At each end of an unmanned aircraft's centre wing, a rib closes the panel and carries the tail boom's socket; 24 are needed a year. From the spar's centre, x aft and z up, it meets the 40 x 50 mm spar, a 12 mm dowel at (-135, 0), an M16 x 1.5 cable socket at (60, -2), a 4 mm hinge wire at (155, -5) and an aluminium socket tube of 82 mm diameter, whose front end is centred at (169, -26) and which runs aft for 158 mm, rising at 0.66 degrees, with a larger collar on its last 24; the wing's section is NACA 4418 with a 432 mm chord from x -187, its skins end at x 147, and a round fairing of 51 mm inner radius encloses the boom's line. The tail loads the boom with up to 350 N up or down, 1.72 m behind the socket's front end; a second rib further inboard helps with side loads.

The rib must take 350 x 1.72 = 600 N·m at the socket's front end, pass it on to the spar, where the longer lever makes it 350 x 1.89 = 660 N·m, and be joined firmly to the socket. I use 10 mm 6061-T6 plate: it welds well, and a laser cuts wing outline, fork and square spar hole in one go.

The rear end is a fork that grips the socket from above and below over 122 mm, stopping 12 mm short of the collar. At its root the arms lie 91 mm apart, so each carries 6.6 kN. The lower one, squeezed by the fairing, is 6.8 mm high there: 97 MPa, against about 115 MPa for 6061 beside a weld. That is the tightest section.

The outline runs to the wing's outer surface, so the plate also closes the panel's end. Two windows, 70 x 44 and 100 x 34 mm, save weight. The dowel's hole is 12.1 mm, the cable socket's is tapped, and a 6 mm hole lets the hinge wire draw out.

The model, in FreeCAD:

```python
"""Boom rib. Closes the centre wing and holds the boom's socket in a fork.

Drawn flat in the aircraft's coordinates, x aft and y up: the spar's centre lies at (1575, 698).
"""

import math
import FreeCAD as App
import Part
from FreeCAD import Vector

BOND = 0.1
WING_Y0, WING_Y1 = 160, 2400
WING_LE0, WING_LE1, WING_TE, WING_CUT = 1290, 1585, 1820, 1722
WING_Z, WING_TOP, WING_BOTTOM = 683, 710.5, 675.5
WING_THICK, WING_CAMBER = 0.18, 0.04  # NACA 4418
WING_HINGE, WING_HINGE_Z = 1730, 693
BOOM_Y = 905
BOOM_RIB = 10
SPAR_X, SPAR_Z = 1575, 698
SPAR = (40, 50, 4.8)
DOWEL_X, DOWEL_Z, DOWEL = 1440, 698, (12, 40)
WING_LOOM_X = 1609
BOOM_X, BOOM_END_X, BOOM_TOP = 1904, 3720, 724
BOOM_D = 100
BOOM_END_D = 58
BOOM_LENGTH = BOOM_END_X - BOOM_X
BOOM_RISE = math.degrees(math.atan((BOOM_D - BOOM_END_D) / 2 / BOOM_LENGTH))  # keeps the top line level
SOCKET = (158, 74, 82, 98, 24)  # length, bore, outside, collar, its length


def steps(start, end, count):
    return [start + (end - start) * k / count for k in range(count + 1)]


def aerofoil(u, chord, thick, camber, face):
    """Height of the upper (1) or lower (-1) face of a four-digit NACA section, at the share u of its chord."""
    half = 5 * thick * (0.2969 * math.sqrt(u) - 0.126 * u - 0.3516 * u ** 2 + 0.2843 * u ** 3 - 0.1015 * u ** 4)
    line = camber * ((0.8 * u - u * u) / 0.16 if u < 0.4 else (0.2 + 0.8 * u - u * u) / 0.36)
    return chord * (line + face * half)


def wing_point(y, t, face):
    """A point on a skin, laid flat; t runs from 0 at the leading edge to 1 at the cove."""
    def on_rib(le):
        chord, reach = WING_TE - le, WING_CUT - le

        def height(u):
            return WING_Z + aerofoil(u * reach / chord, chord, WING_THICK, WING_CAMBER, face)

        end = WING_TOP if face > 0 else WING_BOTTOM
        return Vector(le + reach * t * t, height(t * t) + (end - height(1)) * t ** 4, 0)

    share = (y - WING_Y0) / (WING_Y1 - WING_Y0)
    return on_rib(WING_LE0) * (1 - share) + on_rib(WING_LE1) * share


def wing_edge(y, face):
    curve = Part.BSplineCurve()
    curve.interpolate(Points=[wing_point(y, t, face) for t in steps(0, 1, 16)],
                      Parameters=[float(k) for k in range(17)])
    return curve.toShape()


def section_face(y):
    """The wing's section, laid flat: x along the chord, y up."""
    cove = Part.LineSegment(wing_point(y, 1, 1), wing_point(y, 1, -1)).toShape()
    return Part.Face(Part.Wire([wing_edge(y, 1), cove, wing_edge(y, -1)]))


RIGHT_BOOM = App.Placement(Vector(BOOM_X, BOOM_TOP - BOOM_D / 2, 0), App.Rotation(Vector(0, 0, 1), BOOM_RISE))  # x aft, y up


def window(x, y, width, height, radius=15):
    box = Part.makeBox(width, height, BOOM_RIB, Vector(x - width / 2, y - height / 2, 0))
    return box.makeFillet(radius, [e for e in box.Edges if e.BoundBox.ZLength > BOOM_RIB / 2])


def square_hole(x, y, size):
    return window(x, y, size[0] + 0.3, size[1] + 0.3, 0.1)


def on_boom(z, up):
    return RIGHT_BOOM.multVec(Vector(z, up, 0))


SOCKET_FACE = -2  # the ferrule's shoulder lies between socket and boom
SOCKET_FRONT = SOCKET_FACE - SOCKET[0]
OUTER_PLUG = (WING_LOOM_X + 26, WING_HINGE_Z + 3)

reach, radius = SOCKET_FACE - SOCKET[4] - 12, SOCKET[2] / 2 + 0.1
points = [
    Vector(1500, 675, 0), Vector(1545, 634, 0), Vector(1620, 624, 0),
    on_boom(reach, -radius - 8), on_boom(reach, -radius),
    on_boom(SOCKET_FRONT - BOND, -radius), on_boom(SOCKET_FRONT - BOND, radius),
    on_boom(reach, radius), on_boom(reach, radius + 8),
    Vector(1715, 724, 0), Vector(1660, 712, 0),
]
fork = Part.Face(Part.makePolygon(points + points[:1]))

thickness = Vector(0, 0, BOOM_RIB)
plate = section_face(BOOM_Y).extrude(thickness).fuse(fork.extrude(thickness)).removeSplitter()

holes = [
    square_hole(SPAR_X, SPAR_Z, SPAR),
    window(1503, 700, 70, 44),
    window(1670, 656, 100, 34),
]
for (x, y), d in (((DOWEL_X, DOWEL_Z), DOWEL[0] + 0.1), (OUTER_PLUG, 16), ((WING_HINGE, WING_HINGE_Z), 6)):  # the plug's hole is tapped M16 x 1.5
    holes.append(Part.makeCylinder(d / 2, BOOM_RIB, Vector(x, y, 0)))
for hole in holes:
    plate = plate.cut(hole)

result = plate.translated(Vector(0, 0, -BOOM_RIB / 2))
Part.show(result)
```
